This upright is the backbone of a milling machine's cross carriage; one a year. Heights are from the main cross rail, widths from the centreline.

Rear face:
- main carriage, four M8 on 60 x 40, centred at 0, body 60 high
- ball-nut housing, 52 high x 36 wide, centred at +57.5
- a shelf's front edge, +127.5 to +142.5
- two angle brackets, M8 at +365, 38.5 either side
- a camera-handle angle, two M4 at +303.5 and +319.5, 52 to the far side

Front face: a guide plate, 120 wide, -27.5 to +172.5, which must lie flat there.

Top: a head plate lies on it at +387.5. The vertical screw, 23 mm ahead of the front face, pulls or pushes this head with up to 3.4 kN.

At each end of travel a side wall stands 65 mm from the centreline. Rubber pegs, 10 x 18, must meet it 3 mm later. The carriage must return square after dismantling.

The vertical screw loads the plate hardest. Its 3.4 kN acts 30.5 mm ahead of a 15 mm plate's middle, giving 104 N m. Across the two M8 bracket holes that is about 27 MPa, so 15 mm of 6061-T6 is ample.

The plate is 120 x 420, from 32.5 below the rail to the head plate. At 120 wide it leaves 5 mm to each wall. Two pegs in each side edge stand 2 mm proud, which gives the 3 mm.

Carriage, nut housing and shelf are screwed on from the front. Their heads are sunk, because the guide plate must lie flat over them. Threads for the guide plate, brackets and handle go right through. The head plate's three M6 are in the top edge.

For squareness, two 6 mm dowels in the rear face rest on the main carriage's upper side, 84 mm apart. Two reamed holes in front locate the guide plate.

The part in build123d (millimetres):

```python
"""Plate A, the upright. x runs across from the centreline to the far side, y up from the lower edge, which lies 32.5 below the main cross rail, and z forward from the rear face."""

import math
from collections import defaultdict, namedtuple
from build123d import *

EX, EY, EZ = Vector(1, 0, 0), Vector(0, 1, 0), Vector(0, 0, 1)
SIDES = (-1, 1)
UNDER = (Align.CENTER, Align.CENTER, Align.MAX)
PITCH = {2: 0.4, 3: 0.5, 4: 0.7, 5: 0.8, 6: 1, 8: 1.25, 12: 1.75}
TAP_DRILL = {2: 1.6, 3: 2.5, 4: 3.3, 5: 4.2, 6: 5, 8: 6.8, 12: 10.2}
CLEARANCE = {2: 2.4, 3: 3.4, 4: 4.5, 5: 5.5, 6: 6.6, 8: 9, 12: 13.5}
COUNTERBORE = {3: 6, 4: 8, 5: 10, 6: 11, 8: 15}
SUNK_HEAD = 2.24  # a countersunk head's diameter, in thread diameters
LEAD_IN = 0.5  # chamfer at the mouth of each seat
DOWEL_PRESS = -0.02
DOWEL_SLIP = 0.03
DRILL_POINT = 0.3  # a 118 degree point's length, in diameters
REAM_STOCK, REAM_ROOM = 0.2, 1  # what the reamer takes; how far a dowel's hole goes past its pin, and the drill past the reamer
CELL = 45
BRACKET_W = 43
BRACKET_T = 7
BRACKET_HOLE = CELL / 2
Guide = namedtuple("Guide", "width height waist pitch screw hole head sink top gap block_w block_l steel_l along across deep")
GUIDE_20 = Guide(20, 17.5, 14.6, 60, 5, 6, 9.5, 8.5, 30, 4.6, 44, 77.5, 50.5, 36, 32, 6)
GUIDE_30 = Guide(28, 26, 20.5, 80, 8, 9, 14, 12, 45, 6, 60, 120.4, 93, 60, 40, 10)
BED_UNDER = 45
BED_TOP = BED_UNDER + 2 * CELL
GANTRY_X = -409
PLATE_T, PLATE_W = 15, 120
CHEEK_W = 190
CHEEK_H = 420
CHEEK_REAR = GANTRY_X - CHEEK_W / 2
BEAM_UNDER = BED_TOP + 200
BEAM_TOP = BEAM_UNDER + PLATE_W
BEAM_FACE = CHEEK_REAR + PLATE_T
CHEEK_UNDER = BEAM_TOP - CHEEK_H
UNDER_T = 10
PROFILE_LOW = BEAM_UNDER + CELL / 2
ANGLE_T = 3
CARRIAGE_Y = -265
A_REAR = BEAM_FACE + GUIDE_30.top
B_REAR = A_REAR + PLATE_T
B_FACE = B_REAR + PLATE_T
C_REAR = B_FACE + GUIDE_20.top
A_UNDER, A_H = 325, 420
B_UNDER = 330
A_TOP = A_UNDER + A_H
SHELF_L = 125
SHELF_UNDER = BEAM_TOP + GUIDE_20.top
EDGE_SCREW_PITCH = 45
B_MIDDLE_SCREW_Z, B_SIDE_SCREW, B_DOWEL_Z = (27, 135, 185), (45, 100), (10, 150)
A_DOWEL_Y = 42
LAND_H = 2
HANDLE_BRACKET_OUT = 45
HANDLE_BRACKET_Z = 669
HANDLE_SCREW = (8, 8)
BUFFER_L = 18
BUFFER_SEAT = 9.8
BUFFER_PROUD = {"X": 13, "Y": 2, "Z": 13}  # how far the pegs stand out of their seats; this plate has Y's, which are met 3 past each end of travel
Y_BUFFER_Z = (35, 85)
HOUSING_L = 36
HOUSING_ACROSS = 40
HOUSING_ALONG = 20
X_HOUSING_H, HOUSING_H = 27, 22  # centre heights
X_SCREW_Z = CHEEK_UNDER + X_HOUSING_H
Y_SCREW_X, Y_SCREW_Z = A_REAR - HOUSING_H, BEAM_TOP - 40
Z_SCREW_X, Z_NUT_Z = C_REAR - HOUSING_H, 683


def facing(at, out, along=None):
    """A place at a point, with its z along out and its x along along."""
    return Location(Plane(origin=at, x_dir=along, z_dir=out))


def corner(at, first, second):
    """The place of a bracket whose legs run along first and second."""
    return facing(at, first.cross(second), first)


def spaced(pitch, count):
    return [(k - (count - 1) / 2) * pitch for k in range(count)]


MAIN_RAIL_AT = facing((BEAM_FACE, 0, PROFILE_LOW), EX, EY)
MAIN_BLOCK_AT = MAIN_RAIL_AT * Pos(CARRIAGE_Y, 0, 0)
A_AT = facing((A_REAR, CARRIAGE_Y, A_UNDER), EX, EY)
B_AT = facing((B_REAR, CARRIAGE_Y, B_UNDER), EX, EY)
SHELF_AT = Pos(A_REAR - SHELF_L / 2, CARRIAGE_Y, SHELF_UNDER)
NEAR_EDGE, FAR_EDGE = (CARRIAGE_Y + s * PLATE_W / 2 for s in SIDES)
HANDLE_BRACKET_AT = facing((A_REAR, FAR_EDGE + HANDLE_BRACKET_OUT, HANDLE_BRACKET_Z), -EX, -EZ)
NUT_AT = {"X": facing((GANTRY_X - HOUSING_L / 2, 0, X_SCREW_Z), EX, EY),
          "Y": facing((Y_SCREW_X, CARRIAGE_Y - HOUSING_L / 2, Y_SCREW_Z), EY, -EZ),
          "Z": facing((Z_SCREW_X, CARRIAGE_Y, Z_NUT_Z), EZ, EY)}
Y_BUFFERS_AT = {s: [A_AT * facing((s * PLATE_W / 2, z, PLATE_T / 2), s * EX) for z in Y_BUFFER_Z] for s in SIDES}
HEAD_BRACKETS_AT = [corner((A_REAR, CARRIAGE_Y + s * (PLATE_W - BRACKET_W) / 2, A_TOP), -EZ, -EX) for s in SIDES]
Screws = namedtuple("Screws", "d length grip places sink head play locked", defaults=(0, "Cap", 0, False))
Drilling = namedtuple("Drilling", "kind d at out depth sink play", defaults=(0, 0))
Dowels = namedtuple("Dowels", "d length places")  # a place lies in the joint's face, half-way along its pin


def on(places, points, out=EZ):
    """Screw places at points of each of the places."""
    return [place * facing(point, out) for place in (places if isinstance(places, list) else [places]) for point in points]


def block_screws(guide, places, grip, screw, sink=0):
    points = [(e * guide.along / 2, s * guide.across / 2, guide.top + grip) for e in SIDES for s in SIDES]
    return Screws(guide.screw, screw, grip, on(places, points), sink)


def leg_screws(places, hole=BRACKET_HOLE, first=18):
    """The screws through the first and through the second leg of brackets."""
    return (Screws(8, first, BRACKET_T, on(places, [(hole, BRACKET_T, 0)], EY)), Screws(8, 18, BRACKET_T, on(places, [(BRACKET_T, hole, 0)], EX)))


def housing_screws(axis, height, grip, screw, sink):
    points = [(s * HOUSING_ACROSS / 2, -height - grip, (HOUSING_L + e * HOUSING_ALONG) / 2) for s in SIDES for e in SIDES]
    return Screws(5, screw, grip, on(NUT_AT[axis], points, -EY), sink)


HEAD_BRACKET_SCREWS = leg_screws(HEAD_BRACKETS_AT)
MAIN_BLOCK_SCREWS = block_screws(GUIDE_30, MAIN_BLOCK_AT, PLATE_T, 16, 8.5)
SHELF_SCREWS = Screws(6, 20, PLATE_T, on(SHELF_AT, [(SHELF_L / 2 + PLATE_T, y, PLATE_T / 2) for y in spaced(EDGE_SCREW_PITCH, 3)], EX), 6.5)
B_SCREWS = (Screws(6, 20, PLATE_T + LAND_H, on(B_AT, [(0, z, PLATE_T + LAND_H) for z in B_MIDDLE_SCREW_Z]), 6.5 + LAND_H),
            Screws(6, 20, PLATE_T, on(B_AT, [(s * B_SIDE_SCREW[0], B_SIDE_SCREW[1], PLATE_T) for s in SIDES]), 6.5))
TOP_PLATE_SCREWS = Screws(6, 20, PLATE_T, on(A_AT, [(y, A_H + PLATE_T, PLATE_T / 2) for y in spaced(EDGE_SCREW_PITCH, 3)], EY), 6.5)
HANDLE_BRACKET_SCREWS = Screws(4, 12, ANGLE_T, on(HANDLE_BRACKET_AT, [(s * HANDLE_SCREW[1], HANDLE_BRACKET_OUT + HANDLE_SCREW[0], ANGLE_T) for s in SIDES]), 0, "Countersunk", locked=True)
HOUSING_SCREWS = {"X": housing_screws("X", X_HOUSING_H, UNDER_T, 16, 5.5), "Y": housing_screws("Y", HOUSING_H, PLATE_T, 20, 5.5), "Z": housing_screws("Z", HOUSING_H, PLATE_T, 25, 0)}
A_DOWELS = Dowels(6, 16, on(MAIN_BLOCK_AT, [(s * A_DOWEL_Y, (GUIDE_30.block_w + 6) / 2, GUIDE_30.top) for s in SIDES], -EZ))
B_DOWELS = Dowels(6, 16, on(B_AT, [(0, z, 0) for z in B_DOWEL_Z], -EZ))


def entries(piece_at, screws, below, pick=slice(None)):
    """Where the screws' axes lie in a piece's own coordinates, so far below their places."""
    planes = [Plane(piece_at.inverse() * place * Pos(0, 0, -below)) for place in screws.places[pick]]
    return [(tuple(round(v, 3) + 0 for v in plane.origin), tuple(round(v) for v in plane.z_dir)) for plane in planes]


def passing(piece_at, *joints):
    """The holes that screws pass through."""
    kind = lambda screws: "countersunk" if screws.head == "Countersunk" else "counterbored" if screws.sink else "plain"
    return [Drilling(kind(screws), screws.d, at, out, screws.grip, screws.sink, screws.play) for screws in joints for at, out in entries(piece_at, screws, 0)]


def tapping(piece_at, *joints, through=0, pick=slice(None)):
    """The threads that screws go into: through a wall of that thickness, or blind and 1.5 pitches past the tip."""
    depth = lambda screws: through or math.ceil(screws.length + screws.sink - screws.grip + 1.5 * PITCH[screws.d])
    return [Drilling("tapped through" if through else "tapped", screws.d, at, out, depth(screws)) for screws in joints for at, out in entries(piece_at, screws, screws.grip, pick)]


def reverse(way):
    return tuple(-v for v in way)


def reaming(piece_at, *joints, mate=False):
    """Dowels' blind holes: tight in the piece that their places point out of, or free in its mate."""
    return [Drilling("reamed", pins.d, at, reverse(out) if mate else out, pins.length / 2 + REAM_ROOM, play=DOWEL_SLIP if mate else DOWEL_PRESS)
            for pins in joints for at, out in entries(piece_at, pins, 0)]


def buffer_seats(piece_at, axis, places):
    return [hole for place in places for hole in opening(piece_at, place, BUFFER_SEAT, BUFFER_L - BUFFER_PROUD[axis], "blind")]


def opening(piece_at, place, d, depth, kind="opening"):
    """A plain through hole, or a bored seat, that enters at a place."""
    return [Drilling(kind, d, at, out, depth) for at, out in entries(piece_at, Screws(d, 0, 0, [place]), 0)]


def clearance(hole):
    return hole.d + hole.play if hole.play else CLEARANCE[hole.d]


def drill_depth(hole):
    return hole.depth + 2 * PITCH[hole.d]


def drill(holes):
    """Cuts a table of holes into the part that is being built."""
    alike = defaultdict(list)
    for hole in holes:
        alike[hole._replace(at=None, out=None)].append(facing(hole.at, hole.out))
    for hole, places in alike.items():
        with Locations(*places):
            if hole.kind == "plain":
                Hole(clearance(hole) / 2, hole.depth)
            elif hole.kind == "counterbored":
                CounterBoreHole(clearance(hole) / 2, COUNTERBORE[hole.d] / 2, hole.sink, hole.depth)
            elif hole.kind == "countersunk":
                CounterSinkHole(clearance(hole) / 2, SUNK_HEAD * hole.d / 2, hole.depth, 90)
            elif hole.kind in ("seat", "blind", "reamed"):
                CounterSinkHole((hole.d + hole.play) / 2, hole.d / 2 + LEAD_IN, hole.depth, 90)
                if hole.kind != "seat":
                    d, depth = (hole.d - REAM_STOCK, hole.depth + REAM_ROOM) if hole.kind == "reamed" else (hole.d, hole.depth)
                    Hole(d / 2, depth)
                    with Locations((0, 0, -depth)):
                        Cone(0, d / 2, DRILL_POINT * d, align=UNDER, mode=Mode.SUBTRACT)
            else:
                Hole(hole.d / 2, hole.depth)
                if hole.kind == "tapped":
                    Hole(TAP_DRILL[hole.d] / 2, drill_depth(hole))


def outline(*corners):
    """A sketch through corners (x, y) or (x, y, radius)."""
    with BuildSketch() as sketch:
        Polygon(*[c[:2] for c in corners], align=None)
        for x, y, radius in (c for c in corners if len(c) == 3):
            fillet(sketch.vertices().sort_by_distance((x, y, 0))[0], radius)
    return sketch.sketch


def oblong(x0, x1, y0, y1):
    return outline((x0, y0), (x1, y0), (x1, y1), (x0, y1))


def upright_outline(height):
    return oblong(-PLATE_W / 2, PLATE_W / 2, 0, height)


PLATE_A_HOLES = (passing(A_AT, MAIN_BLOCK_SCREWS, HOUSING_SCREWS["Y"], SHELF_SCREWS) + tapping(A_AT, *B_SCREWS, HEAD_BRACKET_SCREWS[0], through=PLATE_T)
                 + tapping(A_AT, TOP_PLATE_SCREWS) + tapping(A_AT, HANDLE_BRACKET_SCREWS, through=PLATE_T) + reaming(A_AT, A_DOWELS) + reaming(A_AT, B_DOWELS, mate=True)
                 + buffer_seats(A_AT, "Y", Y_BUFFERS_AT[-1] + Y_BUFFERS_AT[1]))

with BuildPart() as plate:
    extrude(upright_outline(A_H), amount=PLATE_T)
    drill(PLATE_A_HOLES)

result = plate.part
```
